Seen from behind, this cover is the upper half of a reception robot's right trouser leg. A steel column inside does the carrying.

- Datum: floor and mid-plane; x to the robot's right, y rearward, z up.
- Column: 30 mm square tube, centre at x 79, y -3, cross-bored at z 395 and 545 for M4 x 45 cap screws. These go in from behind and pull on the front thigh cover.
- Front cover: meets this one along the leg's side, at y -22 for z 383, -12 for z 476 and 2 for z 570.
- Shin cover below: the seam runs straight from y -23, z 345 toward y 200, z 329.
- Pelvis cover above: its edge, from the front, passes (11, 536), (39, 578), (103, 622) and (155, 638) in x and z.
- Guests may knock or push it.
- 400 a year, glossy white without paint, from tools that open straight.

The screws come from this side, so the cover needs deep access holes but no threads. White ABS from a polished mould gives the gloss, and a 2.5 mm wall is enough for a shell backed by a column.

At each screw a tower runs from the rear wall to the back of the tube at y 12. Its well is 8.6 mm wide, for the cap head and its key, with a 3 mm floor and a 5 mm hole. Ribs beside the towers end in saddles that reach 6 mm along the tube's sides, so the cover can't turn when it is knocked.

The edges stay 0.2 mm off the side and knee seams. The top follows the pelvis edge 0.8 mm below it, with a band sunk by 1 mm beneath. Towers and ribs have draft along the pull, and the side seam runs on the leg's widest line, so the skin leaves the tool freely.

The model, in CadQuery:

```python
"""Right thigh back. Here x runs to the robot's left, so the cover lies at negative x: the brief's x with its sign changed."""

import math
import cadquery as cq

WALL = 2.5
DRAFT, SHUT = 0.7, 4  # degrees: on all that lies along a mould's pull, and on the edges of notches, where steel shuts on steel
SEAM = 0.4  # gap between two shells
FAR, DEEP = 400, 170  # beyond every shell; beyond its crown
HEM_Z = 134
LEG_ROWS = [(HEM_Z - 1, 25, 189, -162, 133, (2.5, 2.3), 6), (155, 29, 187, -133, 122, (2.3, 2.2), 6), (177, 34, 183, -110, 109, (2.2, 2.1), 6), (215, 44, 174, -88, 90, (2.1, 2), 5), (251, 50, 163, -81, 73, 2.1, -2),
            (289, 53, 154, -79, 57, 2.2, -14), (336, 50, 151, -79, 45, 2.2, -23), (383, 43, 150, -79, 40, 2.2, -22), (429, 34, 151, -76, 40, 2.2, -18), (476, 24, 151, -69, 42, 2.2, -12),
            (526, 14, 149, -62, 48, 2.2, -4), (570, 9, 145, -60, 56, 2.2, 2), (612, 8, 139, -58, 62, 2.2, 6), (644, 10, 133, -54, 62, 2.2, 8)]
BRIEFS_LINE = [(11, 536), (19, 552), (39, 578), (66, 602), (103, 622), (155, 638)]
THIGH_LINE = [(2, 518), (45, 547), (80, 567), (111, 589), (137, 612), (156, 632)]
KNEE_LINE = [(-200, 286), (-23, 345), (200, 329)]  # seam between thigh and shin: it drops toward the cap
COLUMN_X = 79
COLUMN_Y = -3
TUBE = 30
THIGH_SCREW_Z = (395, 545)
CLEAR_WIDE = 5  # for M4 in large mouldings
FLOOR, BOSS_WALL, RIB = 3, 2, 1.2  # plastic under a shell screw's head; wall of bosses and towers; a rib at its tip
WELL = 8.6  # the well that a shell screw goes down
UPRIGHT = cq.Plane((0, 0, 0), (0, 0, 1), (0, 1, 0))  # rows rise along z


def section(x, y0, y1, z0, z1, n, mid):
    """The closed outline across X at x: y0 to y1 wide at mid, z0 to z1 high. n (above, below): 2 is an ellipse, 3 is full."""
    y, half, points = (y0 + y1) / 2, (y1 - y0) / 2, []
    for way, high, power in ((1, z1 - mid, n[0]), (-1, z0 - mid, n[1])):
        turns = [k * math.pi / 400 for k in range(401)]
        fine = [cq.Vector(x, y + way * half * math.copysign(abs(math.cos(t)) ** (2 / power), math.cos(t)), mid + high * abs(math.sin(t)) ** (2 / power)) for t in turns]
        run = [0]
        for a, b in zip(fine, fine[1:]):
            run.append(run[-1] + (b - a).Length)
        for k in range(12):
            s = run[-1] * k / 12
            i = sum(r <= s for r in run) - 1
            points.append(fine[i] + (fine[i + 1] - fine[i]) * ((s - run[i]) / (run[i + 1] - run[i])))
    ends = [(points[k + 1] - points[k - 1]) * 0.5 for k in (6, 5)]  # it closes square, so that both sides are alike
    return cq.Wire.assembleEdges([cq.Edge.makeSpline(points[6:] + points[:6], ends, periodic=True, parameters=list(range(25)), scale=False)])


def even(rows):
    """Rows at even steps, on curves that pass through the given ones and never overshoot them."""
    flat = [(*r[:5], *(r[5] if isinstance(r[5], tuple) else (r[5], r[5])), r[6]) for r in rows]
    steps = [math.hypot(b[0] - a[0], max(abs(v - u) for u, v in zip(a[1:5], b[1:5]))) for a, b in zip(flat, flat[1:])]
    rates = [[(v - u) / h for u, v in zip(a, b)] for a, b, h in zip(flat, flat[1:], steps)]
    slopes = [rates[0], *([2 * p * q / (p + q) if p * q > 0 else 0 for p, q in zip(a, b)] for a, b in zip(rates, rates[1:])), rates[-1]]
    out, count = [], min(2 * len(rows) - 1, 29)
    for i in range(count):
        s, k = i * sum(steps) / (count - 1), 0
        while k < len(steps) - 1 and s > steps[k]:
            s, k = s - steps[k], k + 1
        t, h = s / steps[k], steps[k]
        r = [(1 + 2 * t) * (1 - t) ** 2 * a + t * (1 - t) ** 2 * h * p + t * t * (3 - 2 * t) * b + t * t * (t - 1) * h * q for a, b, p, q in zip(flat[k], flat[k + 1], slopes[k], slopes[k + 1])]
        out.append((*r[:5], (r[5], r[6]), r[7]))
    return out


def body(rows, wall=0, past=0.3):
    """A smooth solid through rows. With wall, the same so much under its skin: it runs past each open end."""
    near = [(rows[max(k - 1, 0)], rows[min(k + 1, len(rows) - 1)]) for k in range(len(rows))]
    rows = [(r[0], *(r[i] + wall * math.hypot(1, (b[i] - a[i]) / (b[0] - a[0])) * (1 if i % 2 else -1) for i in range(1, 5)), *r[5:]) for r, (a, b) in zip(rows, near)]
    if wall:
        rows[0] = (rows[0][0] - past, *rows[0][1:])
        rows[-1] = (rows[-1][0] + past, *rows[-1][1:])
    solid = cq.Solid.makeLoft([section(*r) for r in even(rows)])
    return cq.Workplane(obj=solid.moved(UPRIGHT.location))


def lean(depth, draft=DRAFT):
    return abs(depth) * math.tan(math.radians(draft))


def grown(points, by):
    """The same closed outline, so much larger all round."""
    points = [cq.Vector(*p) for p in points]
    sides = list(zip(points, points[1:] + points[:1]))
    turn = math.copysign(1, sum(a.cross(b).z for a, b in sides))
    outs = [(b - a).normalized().cross(cq.Vector(0, 0, 1)) * turn for a, b in sides]
    moved = [p + (m + n) * (by / (1 + m.dot(n))) for p, m, n in zip(points, outs[-1:] + outs, outs)]
    return [(p.x, p.y) for p in moved]


def prism(line, level, draft):
    """A bar along Y between a smooth line (x, z) and a level. It is true at y = 0, and narrows away from there."""
    points = [*line, (line[-1][0], level), (line[0][0], level)]
    first, middle, last = [grown(points, -lean(height, draft)) for height in (-DEEP, 0, DEEP)]
    return (
        cq.Workplane("XZ", origin=(0, DEEP, 0))
        .spline(first[:-2]).lineTo(*first[-2]).lineTo(*first[-1]).close()
        .workplane(offset=DEEP)
        .spline(middle[:-2]).lineTo(*middle[-2]).lineTo(*middle[-1]).close()
        .workplane(offset=DEEP)
        .spline(last[:-2]).lineTo(*last[-2]).lineTo(*last[-1]).close()
        .loft(ruled=True)
    )


def shifted(points, by):
    """The same curve, so much to its left."""
    ways = [(cq.Vector(*points[min(k + 1, len(points) - 1)]) - cq.Vector(*points[max(k - 1, 0)])).normalized() for k in range(len(points))]
    return [(x - by * w.y, z + by * w.x) for (x, z), w in zip(points, ways)]


def pin(d, start, end, z, draft=DRAFT):
    """A round bar along Y with draft: d across at start, wider toward end."""
    cone = cq.Solid.makeCone(d / 2, d / 2 + lean(end - start, draft), end - start, cq.Vector(COLUMN_X, start, z), cq.Vector(0, 1, 0))
    return cq.Workplane(obj=cone)


def fin(start, end, z, wide, high, draft=DRAFT):
    """A rib along Y: wide by high at start, thicker toward end."""
    more = 2 * lean(end - start, draft)
    return (
        cq.Workplane("XZ", origin=(COLUMN_X, start, z))
        .rect(wide, high)
        .workplane(offset=start - end)
        .rect(wide + more, high + more)
        .loft(ruled=True)
    )


def leg_half(gap=SEAM / 2):
    """All that lies behind the leg's side seam."""
    line = [(r[6] + gap, r[0]) for r in LEG_ROWS]
    line = [(line[0][0], 90), *line, (line[-1][0], 690)]
    return cq.Workplane("YZ").spline(line).lineTo(FAR, line[-1][1]).lineTo(FAR, line[0][1]).close().extrude(FAR, both=True)


def knee_side(gap=SEAM / 2):
    """All that lies above the knee's seam."""
    (front, _), _, (back, _) = KNEE_LINE
    line = [(y, z + gap) for y, z in KNEE_LINE]
    return cq.Workplane("YZ").polyline([*line, (back, 2 * FAR), (front, 2 * FAR)]).close().extrude(FAR, both=True)


def thigh_shell():
    # the sunken band under the briefs
    band = prism(THIGH_LINE, 642, -DRAFT).cut(body(LEG_ROWS, 1))
    return (
        body(LEG_ROWS)
        .intersect(prism(shifted(BRIEFS_LINE, -0.8), KNEE_LINE[0][1], DRAFT))
        .intersect(knee_side())
        .cut(band)
        .cut(body(LEG_ROWS, WALL))
    )


def make_left_thigh_back():
    """A long screw goes down each tower and through the tube. A saddle on each sets it on the tube."""
    half = thigh_shell().intersect(leg_half())
    face = COLUMN_Y + TUBE / 2
    room = body(LEG_ROWS, WALL - 1)  # bosses and ribs end inside the shell's wall
    notch = fin(COLUMN_Y, face, FAR, TUBE + 0.3 + 2 * lean(TUBE / 2, SHUT), 2 * FAR, -SHUT)
    for z in THIGH_SCREW_Z:
        saddle = fin(face - 6, DEEP, z, TUBE + 10, RIB, 0.55).cut(notch)
        tower = pin(WELL + 2 * BOSS_WALL, face, DEEP, z).union(saddle)
        half = half.union(tower.intersect(room))
    for z in THIGH_SCREW_Z:
        hole = cq.Workplane("XZ", origin=(COLUMN_X, face, z)).circle(CLEAR_WIDE / 2).extrude(face - DEEP)
        half = half.cut(hole).cut(pin(WELL, face + FLOOR, DEEP, z))
    return half


result = make_left_thigh_back().mirror("YZ")
```
